When a ball screw is taken out for service, the head of a machine, some 30 kg, can roll freely along its two guide rails. Something at each rail's end must keep the guide blocks from running off and spilling their balls.
- Guide rail: 15 mm wide and 15 mm high, in a groove 15.2 mm wide. It ends 9 mm before the keeper's fixing.
- Fixing: one M6 thread in the groove's floor, 14 mm deep, on the rail's centre line.
- In normal travel a block's end comes to 11.3 mm from the thread's axis and must not touch.
- The block's channel fits over the rail's section with 0.05 mm of play.
- Pushed by hand only. 40 a year.

A plain round post does this, and it needs no lining up when it is screwed down. It is turned from free-cutting 303 stainless, parted off and faced.

The height settles whether it works. At 18 mm it stands 3 mm above the rail, so the block's end meets it above the channel and can't slip over. The diameter is 14.5 mm. That drops into the 15.2 mm groove, leaves 1.75 mm to the rail's end, and keeps 4 mm from the block at the end of normal travel.

A 6.6 mm hole takes an M6 x 30 screw, which has 12 mm of thread in the floor. The top edge has a 1 mm chamfer.

The model, in FreeCAD:

```python
"""Guide keeper."""

import FreeCAD as App
import Part
from FreeCAD import Vector


def lathed(profile):
    """Revolves corners (radius, z) about z."""
    points = [Vector(r, 0, z) for r, z in profile]
    face = Part.Face(Part.makePolygon(points + points[:1]))
    return face.revolve(Vector(0, 0, 0), Vector(0, 0, 1), 360)


# keeps the blocks on their rail while the screw is out
keeper = lathed([(3.3, 0), (7.25, 0), (7.25, 17), (6.25, 18), (3.3, 18)])

result = keeper
Part.show(result)
```
